In a small outrunner motor this is the fixed part, which joins stator and bearings to a quadcopter's arm. Heights are in mm from the arm's face.

- Arm: M2 x 6 screws from below, four on a 12 circle, reaching 2 above the face.
- Two bearings, 2 x 5 x 2.5, at heights 0 to 2.5 and 8 to 10.5.
- Stator core: bore 6.44, from 3.6 to 9.6. Its coils hang down to 2.9 and come within 3.98 of the axis.
- Rotor ring, 17 outside, turns with its lower edge at 3.
- Three 1.3 wires leave side by side along the arm, midway between two screws.
- Loads: 3 N lift, 36 mN m of torque, and a 35 N mm tilting moment through the bearings.
- Cooling air must pass. Open to dust, used dry.
- 12,000 a year.

Both bearings and the stator must share one axis, so I turn a flange and tube in one piece from 6061-T6, then mill the openings.

The tube is 6.4 mm outside. Its bearing seats are 4.99 mm, a press fit, and a 4.2 mm bore between them leaves a step that holds the bearings apart. With centres 8 mm apart, the tilting moment loads each with 4.4 N. A 7.2 mm collar sets the core's height and stays 0.38 mm inside the coils.

The flange is 2.4 mm thick. That gives the screws their 2 mm of thread and leaves 0.5 mm below the coils and 0.6 mm below the turning ring.

Cooling air enters mainly through that gap below the ring. Four slots, 4.4 x 2.2 mm, pierce the flange between the screws. From one of them a channel 4.4 mm wide and 1.9 mm deep runs out along the underside. The three wires, 3.9 mm side by side, lie in it without being pinched.

The model, in OpenSCAD:

```openscad
// Motor base. The leads leave at 45 degrees.

$fn = 96;
eps = 0.01;

M2 = 2;
MOTOR_PCD = 12;
BASE_D = 16.8;
BASE_FOOT_D = 15.6;
BASE_T = 2.4;
BASE_LAND = 0.7;
TUBE_D = 6.4;
TUBE_TOP = 10.5;
TUBE_STEP = 4.2;
COLLAR_D = 7.2;
STATOR_Z = 3.6;
BASE_VENT = [4.4, 2.2];
BASE_VENT_R = 5.4;
LEAD_WAY = 1.9;
BEARING_D = 5;
BEARING_W = 2.5;
BEARING_SEAT = BEARING_D - 0.01;  // N7 press fit
SEAT_CHAMFER = 0.15;

module body() {
    rotate_extrude()
        polygon([
            [0, 0],
            [BASE_FOOT_D / 2, 0],
            [BASE_D / 2, BASE_T - BASE_LAND],
            [BASE_D / 2, BASE_T],
            [COLLAR_D / 2, BASE_T],
            [COLLAR_D / 2, STATOR_Z],
            [TUBE_D / 2, STATOR_Z],
            [TUBE_D / 2, TUBE_TOP - 0.2],
            [TUBE_D / 2 - 0.2, TUBE_TOP],
            [0, TUBE_TOP]
        ]);
}

// Stepped bore with a chamfered bearing seat at each end
module bore() {
    r = BEARING_SEAT / 2;
    c = SEAT_CHAMFER;
    rotate_extrude()
        polygon([
            [0, -eps],
            [r + c + eps, -eps],
            [r, c],
            [r, BEARING_W],
            [TUBE_STEP / 2, BEARING_W],
            [TUBE_STEP / 2, TUBE_TOP - BEARING_W],
            [r, TUBE_TOP - BEARING_W],
            [r, TUBE_TOP - c],
            [r + c + eps, TUBE_TOP + eps],
            [0, TUBE_TOP + eps]
        ]);
}

module vent() {
    hull()
        for (s = [-1, 1])
            translate([BASE_VENT_R, s * (BASE_VENT[0] - BASE_VENT[1]) / 2])
                circle(d = BASE_VENT[1]);
}

difference() {
    body();
    bore();

    // Motor screws and vents
    translate([0, 0, -eps])
        linear_extrude(BASE_T + 2 * eps)
            for (a = [0 : 90 : 270]) {
                rotate(a) translate([MOTOR_PCD / 2, 0]) circle(d = M2);
                rotate(a + 45) vent();
            }

    // Way out for the leads
    rotate(45)
        translate([BASE_VENT_R, -BASE_VENT[0] / 2, -eps])
            cube([BASE_D / 2, BASE_VENT[0], LEAD_WAY + eps]);
}
```
